A 10 kV switch cubicle of about 300 kg, 750 mm wide and 800 mm deep, stands indoors above a cable trench, and this part is its bottom; it joins two side sheets whose inner faces are 746 mm apart and whose 2 mm thick front and rear edges are folded inward with a 3 mm inside radius. Measured forward from the middle of the cubicle's rear, it rests on two channels 80 mm wide, centred at 45 and 755 mm, each with an M10 thread on the centre line. A cable gland plate in the floor below, 260 mm wide and 440 mm deep, is centred 310 mm forward and 93 mm to the left as seen from the front, and must lift out with the cubicle in place; three cubicles per substation, one of them without a gland plate, make 120 a year.

Access to the gland plate shapes this part: most of the middle has to be open, and what remains must still tie the sides together and hold the cubicle down. It is laser-cut from 4 mm S235 plate, welded between the side sheets and powder-coated with them.

The opening is 270 x 450 mm, which leaves 5 mm round the gland plate as it is lifted. Its rear edge falls in line with the edge of the rear channel, so the narrowest strip, 79 mm, is supported over its whole depth.

Two 11 mm holes on the centre line take the M10 bolts, which go in from above, inside the cubicle. The plate is 746 mm wide to meet both sides, but only 788 mm deep. The 6 mm left at front and rear clears the folds, which take up 2 + 3 = 5 mm.

The part in CadQuery (millimetres):

```python
"""MV base."""

import cadquery as cq

ENTRY_L = 380
ENTRY_W = 200
ENTRY_RIM = 30
PLINTH_IN = 45
CASE_T = 2
BASE_T = 4
MV_W = 750
MV_D = 800
INSULATOR_H = 130
BRACKET_W = 130
BRACKET_X = -MV_W / 2 + CASE_T + BRACKET_W
CONTACT_X = BRACKET_X + INSULATOR_H
MV_BAR_T = 6
LUG_OFFSET = 14
MV_CABLE_X = CONTACT_X + MV_BAR_T + LUG_OFFSET
MV_ENTRY_Y = -310


def pair(apart, middle=0):
    return [middle - apart / 2, middle + apart / 2]


def case_bolts(d):
    return [(0, y) for y in pair(d - 2 * PLINTH_IN, -d / 2)]


w = MV_W
d = MV_D

entry = (
    cq.Workplane("XY")
    .box(
        ENTRY_W + 2 * ENTRY_RIM + 10,
        ENTRY_L + 2 * ENTRY_RIM + 10,
        BASE_T,
        centered=(True, True, False),
    )
    .edges("|Z")
    .fillet(10)
    .translate((MV_CABLE_X, MV_ENTRY_Y, 0))
)

result = (
    cq.Workplane("XY")
    .box(w - 2 * CASE_T, d - 12, BASE_T, centered=(True, True, False))
    .translate((0, -d / 2, 0))
    .cut(entry)
    .faces(">Z")
    .workplane(origin=(0, 0, 0))
    .pushPoints(case_bolts(d))
    .hole(11)
)
```
